Inside a pipe-turning headstock, an inner plate carries the drive and stands parallel to the front plate. Six of these parts hold the two plates together.
- Plates: each 8 mm steel, facing sides 239 mm apart.
- A bearing housing between the plates has shoulders at the same 239 mm, so all six must match it.
- One M8 x 20 screw comes through each plate, on the part's axis.
- Positions from the spindle's axis: x = ±35, at z = 145, −175 and −355.
- The drive's peak of 110 N m, shared by distance from the axis, loads the farthest with about 110 N sideways.
- 1,200 a year.

Length is what matters: a pillar longer or shorter than the housing's 239 mm would bend the inner plate and tilt the drive. A turned bar, faced at both ends, gives that length and square ends in two short operations. I choose 11SMnPb30 because facing and tapping are all the work there is, and it cuts quickly.

With both ends held, 110 N bends the bar by 110 × 239/2 = 13 N m. On 20 mm diameter that is 13,100/785 = 17 MPa. The diameter also leaves a flat ring 5.5 mm wide around the M8 thread, so the plates clamp on a firm face.

Each screw enters 12 mm after its plate; the threads are 16 mm deep, so it never bottoms. The ends are alike, with 0.5 mm chamfers, and the pillar can go in either way round. Zinc keeps off rust.

The model, in build123d:

```python
"""Bulkhead pillar, between the inner plate and the front plate.

Here z runs along the pillar from one end; in the headstock it lies level, parallel to the spindle.
"""

from build123d import *

UP = (0, 0, 1)
DOWN = (0, 0, -1)
RIGHT = (1, 0, 0)
BACK = (0, 1, 0)
STANDING = (Align.CENTER, Align.CENTER, Align.MIN)
FRONT_T = 8
PILLAR_D = 20
BULKHEAD_Y = 247


def at(x=0, y=0, z=0, up=UP, along=None):
    """A place whose z axis points along up and whose x axis along along."""
    return Plane((x, y, z), x_dir=along or (BACK if abs(up[0]) == 1 else RIGHT), z_dir=up).location


def holes(diameter, places, depth=None):
    with Locations(*places):
        Hole(diameter / 2, depth)


length = BULKHEAD_Y - FRONT_T
thread = 8

with BuildPart() as pillar:
    Cylinder(PILLAR_D / 2, length, align=STANDING)
    chamfer(pillar.edges().filter_by(GeomType.CIRCLE), 0.5)
    holes(thread, [at(up=DOWN), at(z=length)], 2 * thread)

result = pillar.part
```
